Each of a stove's two doors is drawn shut on its rope seal by a hand lever; we need 4,000 a year.

Datum: the pivot axis, level and pointing to the right, at the lever's middle. The pivot is an 8 mm sleeve with 8.7 mm between its end faces, which must also hold a wave washer 0.5 mm thick when flat. The catch is a roller, 10 mm in diameter, 39 mm behind the axis and 13 above it. It sits in a pocket 12.5 mm wide at its floor, which lies 54.5 mm behind the axis; the pocket runs from 22 mm below the axis to 30 above.

A wooden grip, 88 mm long with a 27 mm end, hangs down and 30° forward, leaning 6° outward. It starts 47 mm from the axis and is held by an M6 screw along its middle. Lifting it 28° must free the roller. The seal pulls with about 350 N, and a hand may put 150 N on the grip's end. The lever is hot and gets knocked.

A knocked handle should bend before it breaks, so this is ductile iron, sand cast with the parting through hook and cup.

The hook reaches back under the roller and up behind it. Its sloping tip draws the door in as the grip goes down. Past a low crest the roller drops into a throat, where the seal's own pull keeps the latch shut.

The eye is ground to 8 mm, which leaves 0.7 mm for the wave washer; this friction holds the lever where it is left. Its bore is 8.2 mm. An 8 mm hook also has over 2 mm of play on each side in the pocket.

A round cup, 24 mm across, seats the grip and has depth for the M6 thread.

- Hook: 350 N acts 5 mm above the root of a tongue about 5 × 8 mm: 1,750 / 33 = 53 MPa.
- Neck: 150 N acts 124 mm away on about 13 × 8 mm: 18,600 / 225 = 83 MPa.

Both are well below the iron's yield.

The model, in CadQuery:

```python
"""Lever. Drawn on its parting, x down the handle; the origin is on the pivot axis, 1.2 mm to the right of the lever's middle, and z leans 6° from that axis. The hook's ramp draws the door onto its rope; past the crest, the rope holds the roller in the throat."""

from math import atan2, cos, degrees, hypot, radians, sin
import cadquery as cq

PIVOT_OUT = 29
KEEPER_IN = 10
KEEPER_UP = 13
ROLLER_D = 10
LEVER_T, EYE_R, HOOK_T, HANG, SPLAY = 8, 11, 6.5, 30, 6
CUP_D, CUP_FROM, CUP_TO = 24, 22, 47
BUSH_D = 8


def outline(*corners):
    """A sketch through corners (x, y) or (x, y, radius)."""
    points = [c[:2] for c in corners]
    sketch = cq.Sketch().polygon(points + points[:1])
    for x, y, r in (c for c in corners if len(c) == 3):
        sketch = sketch.vertices(cq.selectors.NearestToPointSelector((x, y, 0))).fillet(r).reset()
    return sketch


TAP_DRILL = {5: 4.2, 6: 5, 8: 6.8}

reach, r = hypot(PIVOT_OUT + KEEPER_IN, KEEPER_UP), ROLLER_D / 2
turn, seat_x = 90 + HANG + degrees(atan2(KEEPER_UP, PIVOT_OUT + KEEPER_IN)), reach + r


def hung(*corners):
    """The outline of corners drawn along the hook, turned to where the hook hangs."""
    c, s = cos(radians(turn)), sin(radians(turn))
    return outline(*[((x * c - y * s) / cos(radians(SPLAY)), x * s + y * c, *rest) for x, y, *rest in corners])


hook = hung((0, -EYE_R + 1), (seat_x + HOOK_T - 1, -13, 8), (seat_x + HOOK_T - 0.5, 12, 1.5), (seat_x + 1, 12, 1.5),
            (seat_x - 0.4, 6.5, 12), (seat_x + 0.7, -r, 3), (0, -r))

# the web between the eye and the hook; its foot is buried 3 mm in the hook
web_end = (reach - 8) * (EYE_R - 1 + r + 3) / (EYE_R - 1 + r)
web = hung((0, -r - 3), (web_end, -r - 3), (0, EYE_R - 1))

draft = SPLAY + 0.5
eye = cq.Workplane("XY").circle(EYE_R).extrude(LEVER_T, both=True, taper=draft)
arm = cq.Workplane("XY").moveTo((CUP_FROM + 5) / 2, 0).rect(CUP_FROM + 5, 14).extrude(LEVER_T, both=True, taper=draft)
blank = (
    eye.union(arm)
    .union(cq.Workplane("XY").placeSketch(hook).extrude(LEVER_T, both=True, taper=draft))
    .union(cq.Workplane("XY").placeSketch(web).extrude(LEVER_T, both=True, taper=draft))
)

# the lever's plate, with the bush's hole, tilted from the parting to the latch's axis
plate = (
    cq.Workplane("XY")
    .box(200, 200, LEVER_T)
    .faces(">Z")
    .workplane()
    .hole(BUSH_D + 0.2)
    .translate((0, 0, -1.2))
    .rotate((0, 0, 0), (0, 1, 0), SPLAY)
)

cup = (
    cq.Workplane("XY")
    .placeSketch(outline((CUP_FROM - 3, 0), (CUP_FROM + 1, CUP_D / 2 - 0.5, 6), (CUP_TO - 0.25, CUP_D / 2, 1), (CUP_TO, 3.5), (CUP_TO, 0)))
    .revolve(360, (0, 0, 0), (1, 0, 0))
)

# M6 tapped hole in the end of the cup
size, thread = 6, 12
drill_d, depth = TAP_DRILL[size], thread + size / 3
tapped = (
    cq.Workplane("XY")
    .polyline([
        (CUP_TO + 1, 0),
        (CUP_TO + 1, size / 2),
        (CUP_TO - thread, size / 2),
        (CUP_TO - thread, drill_d / 2),
        (CUP_TO - depth, drill_d / 2),
        (CUP_TO - depth - 0.3 * drill_d, 0),
    ])
    .close()
    .revolve(360, (0, 0, 0), (1, 0, 0))
)

result = blank.intersect(plate).union(cup).cut(tapped)
```
